- Hinge pin for a sheet-steel guard of about 3 kg over a machine's support leg.
- Fixed tube: bore 16.5 mm, 123 mm long.
- Guard cheeks: one at each end of the tube, 3 mm thick, holes 16.3 mm, 130 mm over their outer faces. They must stay free to swing.
- Motion: 90°, each time the leg folds.
- Load: the guard's weight, and about 1 kN when rubble lands on it.
- Grit and rain; nobody will grease it.
- It must come out with hand tools.
- 600 a year.

Strength decides little here: 1 kN shared by two ends is a few MPa on a 16 mm pin. Wear in dry grit decides the material, so the pin is 42CrMo4, turned from bar, induction hardened, ground to 15.95 mm and zinc plated.

A head of 24 × 4 mm bears on one cheek. The other end is tapped M8, 26 mm deep, for a screw and washer. With that one screw undone, the pin draws out by its head. The pin turns freely in all its holes, so with a plain round head nothing would hold it against the spanner on the screw. The head therefore has two flats, 19 mm across, for a second spanner.

The shank is 130.8 mm long, 0.8 mm more than the cheeks measure over all. The washer therefore tightens against the pin and not against the sheet, and the guard still swings. A groove 1 mm wide and 0.5 mm deep under the head lets the grinding wheel run out. It is kept narrow for the cheek's sake: with the head against its 3 mm cheek, 2 mm of the sheet lies on the ground shank. Under the rubble that is 500 / (2 × 15.95) = 16 MPa. A groove of 2.5 mm would leave only 0.5 mm of bearing and 63 MPa, and in grit the cheek would wear down into it. The 1 mm chamfer at the tip helps it through three holes in line.

CAD program (build123d, mm):

```python
"""Guard pin."""

from collections import namedtuple
from build123d import *

Pin = namedtuple("Pin", "d grip head head_t thread flat", defaults=[0])  # flat: a single one on the head, for a stop, from the axis
GUARD_PIN = Pin(16, 130, 24, 4, 8)
PIN_PLAY = 0.05  # under the nominal 16 mm; the holes are 16.3 and 16.5 mm
PIN_FLOAT = 0.8  # so that the end washer seats on the pin, and leaves the fork unbent
PIN_RELIEF = (1, 0.5)  # width and depth of the grinding relief; narrow, so that the 3 mm cheek bears on the shank
HEAD_FLATS = 19  # across the two flats that a spanner holds
NIPPLE_D = 10
NIPPLE_TAP = 12
NIPPLE_WELL, NIPPLE_H = 18, 3  # grease nipple and ways are only for pins with a stop's flat on the head; this one has none
GREASE_WAY, GREASE_OUTLET, OUTLET_OFF_MIDDLE = 9, 4, 6
TAP_DEPTH = 26
LEAD_IN = 1
BASE = (Align.CENTER, Align.CENTER, Align.MIN)
HANG = (Align.CENTER, Align.CENTER, Align.MAX)
size = GUARD_PIN

radius, length = (size.d - PIN_PLAY) / 2, size.grip + PIN_FLOAT
with BuildPart() as pin:
    Cylinder(radius, length, align=BASE)
    Cylinder(size.head / 2, size.head_t, align=HANG)
    ends = pin.edges().filter_by(GeomType.CIRCLE).group_by(Axis.Z)
    chamfer(ends[0] + ends[-1], LEAD_IN)
    with PolarLocations(HEAD_FLATS / 2, 2):
        Box(size.head, size.head, size.head_t, align=(Align.MIN, Align.CENTER, Align.MAX), mode=Mode.SUBTRACT)
    with BuildSketch():
        Circle(size.d / 2)
        Circle(size.d / 2 - PIN_RELIEF[1], mode=Mode.SUBTRACT)
    extrude(amount=PIN_RELIEF[0], mode=Mode.SUBTRACT)
    with Locations((0, 0, length)):
        Hole(size.thread / 2, TAP_DEPTH)
    if size.flat:
        split(bisect_by=Plane.YZ.offset(size.flat), keep=Keep.BOTTOM)
        outlet = size.grip / 2 - OUTLET_OFF_MIDDLE
        with Locations(Pos(0, 0, -size.head_t) * Rot(180, 0, 0)):
            CounterBoreHole(GREASE_WAY / 2, NIPPLE_D / 2, NIPPLE_TAP, size.head_t + outlet + GREASE_OUTLET)
            Hole(NIPPLE_WELL / 2, NIPPLE_H)
        with Locations(Pos(0, 0, outlet) * Rot(0, 90, 0)):
            Cylinder(GREASE_OUTLET / 2, radius, align=BASE, mode=Mode.SUBTRACT)

result = pin.part
```
